Inside a door lever's tubular spindle, 15.4 mm in bore, a flat catch slides crosswise and must be pushed back out after every 1.5 mm press; this spring does that, and it has to stay in place when the lever is off. Taking the catch's lower face as zero, the catch is 1.5 mm thick and has a window 5.9 mm wide whose front edge lies 5.1 mm from the axis, with a tooth 2.2 mm wide standing 0.8 mm inward from it. A bar whose corners sweep a 4.7 mm circle turns on the axis through the whole space, which is free from 1.5 mm below zero to 17.2 mm above. The room may be damp, and 400,000 springs are needed each year.

There is height to spare but little width, so a leaf bent to a U suits better than a coil, which would sit in the bar's way. I form it from 0.3 mm spring-hard stainless 301, which needs no plating.

The U is 9.6 mm wide. The edges of its back leg rest against the spindle's bore, and its top lies 16.4 mm above zero. A 5.9 mm hole in the top lets the bar through. The bends have a 1.2 mm inside radius, four times the thickness.

The front leg narrows to a 4.8 mm tongue that enters the catch's window and pushes on its front edge. An eye of 2.6 x 1.8 mm hooks over the tooth, so spring and catch hold each other in place.

The model shows the spring free, as it is made. With an upright front leg, the tongue would just touch the window's front edge and have no force left to bring the catch fully out. So the front leg leans out by 1 mm at the tongue, and the spring is already pressed 1 mm at rest and 2.5 mm with the catch in. If the front leg took the whole 2.5 mm alone over 14.2 mm, it would see about 1,070 MPa, but the top and the back leg bend too, which brings the highest stress, beside the hole, to about half of that.

The model, in FreeCAD:

```python
"""Catch spring, free, as it is made. The brief's zero, the catch's lower face, lies at z = CATCH_Z."""

from math import sqrt

import FreeCAD as App
import Part
from FreeCAD import Vector

PLAY = 0.15
HUB_BORE = 18
SPINDLE_PLAY = 0.1  # on each side, between the spindle and the 18 mm bore that it turns in
SPINDLE_R = HUB_BORE / 2 - SPINDLE_PLAY
SPINDLE_T = 1.2
CATCH_Z = 22.75
CATCH_T = 1.5
WINDOW_X = 5.1
WINDOW_HALF = 2.95
TOOTH_W = 2.2
LEAF_T, LEAF_W, LEAF_BEND, TONGUE_W = 0.3, 9.6, 1.2, 4.8
PRELOAD = 1  # the free tongue stands this far beyond the window's front edge
SPINDLE_BORE = SPINDLE_R - SPINDLE_T
STEM_Z = 40

LEAF_X, LEAF_Z = -sqrt(SPINDLE_BORE**2 - LEAF_W**2 / 4), STEM_Z - 0.8
LEAF_FOOT, LEAF_TIP = CATCH_Z + CATCH_T + PLAY, CATCH_Z - 1.2
TONGUE_Z, EYE_W, EYE_Z = LEAF_FOOT + 1, TOOTH_W + 0.4, (CATCH_Z - PLAY, LEAF_FOOT)

bend = LEAF_BEND + LEAF_T
drop = LEAF_Z - bend - CATCH_Z - CATCH_T / 2  # from the front bend to the catch's middle
lean = PRELOAD / sqrt(drop**2 + PRELOAD**2)  # sine of the free front leg's slope
upright = sqrt(1 - lean**2)  # and its cosine
leg = (LEAF_Z - bend * (1 - lean) - LEAF_TIP) / upright

rear = Vector(LEAF_X + bend, -LEAF_W / 2, LEAF_Z - bend)  # centres of the two bends
front = Vector(WINDOW_X - bend, -LEAF_W / 2, LEAF_Z - bend)
back, up = Vector(-1, 0, 0), Vector(0, 0, 1)
out = Vector(upright, 0, lean)  # square to the front leg
down = Vector(lean, 0, -upright) * leg
foot = Vector(0, 0, LEAF_FOOT - rear.z)
rear_mid = (back + up).normalize()
front_mid = (out + up).normalize()


def leaf_side(r):
    """One side of the leaf's profile, from the foot to the tip, with bends of radius r."""
    points = [
        rear + back * r + foot,
        rear + back * r,
        rear + up * r,
        front + up * r,
        front + out * r,
        front + out * r + down,
    ]
    edges = [
        Part.LineSegment(points[0], points[1]).toShape(),
        Part.Arc(points[1], rear + rear_mid * r, points[2]).toShape(),
        Part.LineSegment(points[2], points[3]).toShape(),
        Part.Arc(points[3], front + front_mid * r, points[4]).toShape(),
        Part.LineSegment(points[4], points[5]).toShape(),
    ]
    return edges, points[0], points[-1]


outer, outer_foot, outer_tip = leaf_side(bend)
inner, inner_foot, inner_tip = leaf_side(LEAF_BEND)
profile = Part.Wire(
    outer
    + [Part.LineSegment(outer_tip, inner_tip).toShape()]
    + inner[::-1]
    + [Part.LineSegment(inner_foot, outer_foot).toShape()]
)
leaf = Part.Face(profile).extrude(Vector(0, LEAF_W, 0))

window = Part.makeCylinder(WINDOW_HALF, LEAF_T, Vector(0, 0, LEAF_Z - LEAF_T))
sides = [
    Part.makeBox(
        SPINDLE_R,
        LEAF_W,
        TONGUE_Z - LEAF_TIP + 1,
        Vector(0, y, LEAF_TIP - 1),  # the leaning leg's inner corner lies just below LEAF_TIP
    )
    for y in (-TONGUE_W / 2 - LEAF_W, TONGUE_W / 2)
]
eye = Part.makeBox(SPINDLE_R, EYE_W, EYE_Z[1] - EYE_Z[0], Vector(0, -EYE_W / 2, EYE_Z[0]))

result = leaf.cut(window).cut(sides[0]).cut(sides[1]).cut(eye)
Part.show(result)
```
